Keep the spray of a disc brush under its deck. The brush is 230 mm across and turns at 200 rpm, and its back lies 29 mm below the deck plate. The plate has a round lobe of 125 mm radius about each brush's axis. A second brush with a guard of its own turns 232 mm away, and the two guards mustn't touch.

A rubber splash skirt does the sealing nearer the floor. It comes with a clip that grips the lowest 10 mm of a sheet edge about 1.5 mm thick, and reaches 1.5 mm further in than the sheet. The guard carries that skirt and takes the odd knock from a kerb, but no other load. It is always wet with detergent. Each robot has two, which makes 100 a year.

A strip rolled to an arc is enough here: 1.52 mm stainless 304, laser-cut, rolled, and welded under the deck plate. That thickness suits the skirt's clip directly.

The outer radius is 122, so the plate's edge stands 3 mm proud and leaves a ledge for the weld. Inside, 5.5 mm remain to the brush, and 4 where the rubber clip reaches in. The strip is 30 high and so ends level with the brush's back, within a millimetre; the rubber covers the rest.

Full rings of this radius would cross, because 2 x 122 is more than 232. The arc therefore covers 310 degrees and leaves 50 open towards the other brush. Its ends then stay about 11 mm from those of the other guard.

The part in OpenSCAD (millimetres):

```openscad
// Brush shroud.

$fn = 360;

SHEET = 1.52;
SHROUD_R = 122;
SHROUD_H = 30;
SHROUD_ANGLE = 155;

// A section (radius, z) swept to both sides of +x.
module arc_of(half_angle) {
    rotate([0, 0, -half_angle])
        rotate_extrude(angle = 2 * half_angle)
            children();
}

arc_of(SHROUD_ANGLE)
    translate([SHROUD_R - SHEET, -SHROUD_H])
        square([SHEET, SHROUD_H]);
```
